The front idler of a rubber track is carried by a sliding fork, which sets the track's tension. This piece guides one leg of the fork. Datum: the leg's axis, and the front face of a frame foot behind the guide; lengths count forward from that face.
- Leg: 22 mm square, corners of 1 mm radius. Its rear end moves between 3 and 43 mm.
- Below: a rail 20 mm wide, its top 15 mm under the axis and its middle 3 mm to the outboard side. It ends at 84 mm.
- Beside: a road wheel's face 17 mm inboard of the axis, another 23 mm outboard.
- Above: a bridge 10 mm thick, at 64 to 74 mm, takes the tension screw's push 50 mm above the axis.
- The idler's axle, up to 251 mm forward, brings up to 2,100 N, as a rearward pull or a kerb's upward blow, shared by two legs.
- Mud and water get in. 600 a year.

The wheel 17 mm from the axis limits the outside. A 30 mm square tube leaves 2 mm to it and sits straight on the rail. With a 3 mm wall the inside is 24 mm, so the leg has 1 mm of play a side, enough to slide with paint and some mud on it.

The screw pushes 50 mm above the line of the pull, so the fork tries to tip. At 102 mm long the tube still holds 59 mm of the leg at full reach. Each leg then presses on the tube with 2,100 x 50 / (2 x 59) = 890 N.

A kerb under the idler brings more, 3,700 N a leg at the mouth. That stands 18 mm ahead of the rail, so the tube bends with 67 N m, about 27 MPa. Plain S235 tube is ample. It is sawn square at both ends and welded to rail and bridge, with no machining inside.

The model, in FreeCAD:

```python
"""Inner guide tube."""

import FreeCAD as App
import Part
from FreeCAD import Vector

GUIDE_TUBE, GUIDE_WALL, GUIDE_R, GUIDE_L = 30, 3, 4, 102


def rounded_bar(w, h, r, length):
    bar = Part.makeBox(length, w, h, Vector(0, -w / 2, -h / 2))
    corners = [e for e in bar.Edges
               if abs(e.Vertexes[0].X - e.Vertexes[1].X) > length / 2]
    return bar.makeFillet(r, corners)


def tube_section(w, h, wall, r, length):
    outer = rounded_bar(w, h, r, length)
    inner = rounded_bar(w - 2 * wall, h - 2 * wall, r - wall, length)
    return outer.cut(inner)


tube = tube_section(GUIDE_TUBE, GUIDE_TUBE, GUIDE_WALL, GUIDE_R, GUIDE_L)

result = tube
Part.show(result)
```
